Between the two rotors of a vacuum pump, a 24.94 mm shaft journal turns at 492 rpm in this bush, which sits in a 32 mm hole through a 24 mm thick cast-iron plate. Taking the plate's mid-thickness as datum, an 8 mm oilway reaches the hole there from one side, with oil at atmospheric pressure and below 80 °C, while the two ends face stages at different vacuum, which must not leak into each other along the shaft. The larger rotor sees at most 0.1 MPa x 120 mm x 150 mm = 1.8 kN of gas load, and about 60% of it, 1.1 kN, comes onto the bush; the yearly need is 600.

One piece has to be both bearing and gas seal. I turn it from phosphor bronze, with seat and bore cut in one chucking so that they run true to each other.

The outside is 32.05 mm, a press fit of 0.05 mm, and one end is tapered by 0.3 mm over 1 mm to start it straight. Pressing closes the bore by about 0.04 mm, so it is made 25.04 mm and ends with 0.06 mm of play on the journal.

A groove inside, 3 mm wide and 26.5 mm in diameter, lies at mid-length and fills through a 2 mm hole that faces the oilway. Its oil stands at a higher pressure than the vacuum at either end. It creeps outward both ways, lubricates the journal and keeps gas from crossing.

The length is 23.8 mm. Two lands of 9.9 mm remain beside the groove, and they carry 1,100 / (25 x 19.8) = 2.2 MPa.

CAD program (build123d, mm):

```python
"""Middle bush."""

from build123d import *

MIDDLE_T = 24
SHAFT_D = 25
BUSH_D, BUSH_GRIP, BUSH_L = 32, 0.05, MIDDLE_T - 0.2
BUSH_BORE = SHAFT_D + 0.04  # it closes by this much as it is pressed in
BUSH_FEED = 2
BUSH_GROOVE_W = 3
BUSH_GROOVE_D = 26.5
UP, UNDER = (Align.CENTER, Align.CENTER, Align.MIN), (Align.CENTER, Align.CENTER, Align.MAX)


def outline(points, plane=Plane.XY):
    """A closed outline; a third number rounds that corner."""
    with BuildSketch(plane) as sketch:
        with BuildLine():
            Polyline(*[p[:2] for p in points], close=True)
        make_face()
        for u, v, r in (p for p in points if len(p) == 3):
            fillet(sketch.vertices().sort_by_distance((u, v, 0))[0], r)
    return sketch.sketch


def half_section(*points):
    """(radius, z) corners of a turned piece."""
    return outline(points, Plane.XZ)


def drill(plane, places, d, depth):
    """Holes into the face at plane; a negative depth goes in from underneath."""
    with Locations(plane), Locations(*places):
        Cylinder(d / 2, abs(depth), align=UNDER if depth > 0 else UP, mode=Mode.SUBTRACT)


def lead_in(d, mouth, way, size=0.5):
    """Corners of a bore's chamfered mouth, from the face inward."""
    return [(d / 2 + size, mouth), (d / 2, mouth + way * size)]


r, h = (BUSH_D + BUSH_GRIP) / 2, BUSH_L / 2
with BuildPart() as bush:
    revolve(half_section((r - 0.3, -h), (r, 1 - h), (r, h), *lead_in(BUSH_BORE, h, -1), *lead_in(BUSH_BORE, -h, 1)[::-1]), Axis.Z)
    Cylinder(BUSH_GROOVE_D / 2, BUSH_GROOVE_W, mode=Mode.SUBTRACT)  # a ring of oil seals the stages from each other
    drill(Plane.YZ.offset(BUSH_D), [(0, 0)], BUSH_FEED, BUSH_D)

result = bush.part
```
